- Holds a stereo camera inside the base of an indoor delivery robot, aimed up at table edges.
- Datum: the deck's top face, directly under the camera's centre.
- Camera: 60 wide, 20 deep, 24 mm high, 60 g. Its centre is 61 mm up, and it looks 18° above level.
- Its back has two M3 threads, 24 mm apart and 6 mm deep, level with its centre.
- Deck: two M4 nuts, 24 mm apart, 20 mm ahead of the datum.
- The camera must keep its calibrated aim while the robot crosses floor joints.
- A technician must be able to remove camera and stand together from above.
- 4,000 a year.

Aim matters more than strength here, so the stand is one strip of steel with no joint to slip. It is laser cut from 2 mm sheet, 38 mm wide, bent twice and powder coated.

The foot runs forward under the camera. Its two 4.5 mm holes lie just ahead of the camera's lower edge, so a driver reaches both screws straight from above. A square bend takes the strip up behind the camera. A second bend of 18°, about 40 mm above the deck, lays it flat on the tilted back, where two 3.4 mm holes take the camera's screws. An M3×6 then engages 4 mm of the 6 mm thread.

As a cantilever of 60 mm on 25 mm of free foot, the strip has about 33 N/mm. With 60 g on it that gives roughly 120 Hz, well above the shaking from floor joints. The free corners are rounded to 4 mm for the hands and cables nearby.

The part in CadQuery (millimetres):

```python
"""Camera stand."""

import math
import cadquery as cq

SIDES = (-1, 1)
CLEAR = {2: 2.4, 3: 3.4, 4: 4.5, 5: 5.5, 6: 6.6, 8: 9}  # ISO 273 medium
DECK_Z = 200
DECK_T = 3
DECK_TOP = DECK_Z + DECK_T
DEPTH = (60, 20, 24)
DEPTH_Z, DEPTH_PITCH = 264, 18  # upward, for table edges
STAND_T = 2
STAND_W = 38
STAND_HOLES = 24
STAND_SCREW_Y = -20

OUT = (1, 0, 0)

# The middle of the strip behind the camera, facing the camera
pitch = math.radians(DEPTH_PITCH)
behind = (DEPTH[1] + STAND_T) / 2
back = cq.Plane(
    origin=(0, behind * math.cos(pitch), DEPTH_Z - DECK_TOP - behind * math.sin(pitch)),
    xDir=OUT,
    normal=(0, -math.cos(pitch), math.sin(pitch)),
)
top = back.toWorldCoords((0, 9, 0))
top_front = back.toWorldCoords((0, 9, STAND_T / 2))
top_rear = back.toWorldCoords((0, 9, -STAND_T / 2))
knee = back.toWorldCoords((0, -18, 0))
toe = cq.Vector(0, STAND_SCREW_Y - 8, STAND_T / 2)

# Corners (y, z) of the bent sheet
front, rear = knee.y - STAND_T / 2, knee.y + STAND_T / 2
mitre = STAND_T / 2 * math.tan(pitch / 2)
knee_front, knee_rear = (front, knee.z + mitre), (rear, knee.z - mitre)
heel_front, heel_rear = (front, STAND_T), (rear, 0)

stand = (
    cq.Workplane("YZ")
    .polyline([
        (top_front.y, top_front.z),
        knee_front,
        heel_front,
        (toe.y, STAND_T),
        (toe.y, 0),
        heel_rear,
        knee_rear,
        (top_rear.y, top_rear.z),
    ])
    .close()
    .extrude(STAND_W / 2, both=True)
)

# Bends, with inside radius STAND_T
for (y, z), radius in (
    (knee_front, 2 * STAND_T),
    (knee_rear, STAND_T),
    (heel_front, STAND_T),
    (heel_rear, 2 * STAND_T),
):
    stand = stand.edges(cq.selectors.NearestToPointSelector((0, y, z))).fillet(radius)

# Rounded tips
for tip in (top, toe):
    for s in SIDES:
        corner = (s * STAND_W / 2, tip.y, tip.z)
        stand = stand.edges(cq.selectors.NearestToPointSelector(corner)).fillet(4)

camera_holes = (
    cq.Workplane(back)
    .rarray(STAND_HOLES, 1, 2, 1)
    .circle(CLEAR[3] / 2)
    .extrude(STAND_T, both=True)
)
screw_holes = (
    cq.Workplane("XY")
    .pushPoints([(s * STAND_HOLES / 2, STAND_SCREW_Y) for s in SIDES])
    .circle(CLEAR[4] / 2)
    .extrude(2 * STAND_T, both=True)
)

result = stand.cut(camera_holes).cut(screw_holes)
```
